When its motors are off, a walking robot of 6 kg rests on four feet under its belly plate. This part is one of those feet. A sponge sole, 3 mm thick, is glued under it.

- Datum: the pad's middle on the plate's underside.
- The plate is 2.28 mm thick and has two 3.2 mm holes at ±18 mm. M3 × 8 screws come from above.
- Leads and screw heads near the legs hang up to 6.3 mm below the plate. They must not touch the floor, even with the sole pressed flat.
- Load at rest: 15 N.
- After an emergency stop the robot may land at 1 m/s: 3 J taken up in 2 mm of sponge gives 1,500 N on average, so about 400 N on each pad with the weight, and more at the peak.
- The sole needs a flat face of at least 60 × 26 mm.
- Dry floors. Eight a year.

The height follows from what hangs below the plate: 7.5 mm keeps 1.2 mm in hand with the sole pressed flat.

The pad is a shallow PETG box, 64 × 30 mm, open toward the plate. Its floor and walls are 2.4 mm thick. The walls alone have a section of 64 × 30 - 59.2 × 25.2 = 428 mm², so a landing with 400 N presses them with less than 1 MPa, and a peak of three times that with less than 3. Two 1.8 mm webs, one through each post, cross the box and prop the floor there. Between them 34.2 × 25.2 mm of floor has no prop: 400 N spread over the sole's 62 × 28 mm is 0.23 MPa, which bends this floor, held along its four sides, to about 11 MPa. A peak of three times that gives about 32, still under the 45 or so at which PETG yields.

Two round posts, 9 mm across, take M3 inserts in holes 6.3 mm deep. The screws reach 5.7 mm into them and stay clear of the bottom.

The lower edge is chamfered by 1 mm, which leaves a flat of 62 × 28 mm for the sole. The pad is printed on this face, so the box opens upward and needs no support.

The part in CadQuery (millimetres):

```python
"""Belly pad. The robot rests on four of these when its power is off."""

import cadquery as cq

INSERT_HOLE = {2.5: 3.5, 3: 4, 4: 5.6}  # for heat-set inserts
WALL, THIN_WALL = 2.4, 1.8  # four and three beads
PAD = (64, 30, 7.5)
PAD_BOLTS = 36
SOLE_INSET = 1

posts = [(way * PAD_BOLTS / 2, 0) for way in (1, -1)]
pad = (
    cq.Workplane("XY")
    .rect(PAD[0], PAD[1])
    .extrude(-PAD[2])
    .edges("|Z")
    .fillet(2)
    .faces("<Z")
    .chamfer(SOLE_INSET)
)
pockets = (
    cq.Workplane("XY")
    .rect(PAD[0] - 2 * WALL, PAD[1] - 2 * WALL)
    .extrude(WALL - PAD[2])
    .edges("|Z")
    .fillet(1)
    .cut(cq.Workplane("XY").pushPoints(posts).circle(4.5).extrude(WALL - PAD[2]))
    .cut(cq.Workplane("XY").pushPoints(posts).rect(THIN_WALL, PAD[1]).extrude(WALL - PAD[2]))
)

result = (
    pad.cut(pockets)
    .faces(">Z")
    .workplane(origin=(0, 0, 0))
    .pushPoints(posts)
    .hole(INSERT_HOLE[3], PAD[2] - 1.2)
)
```
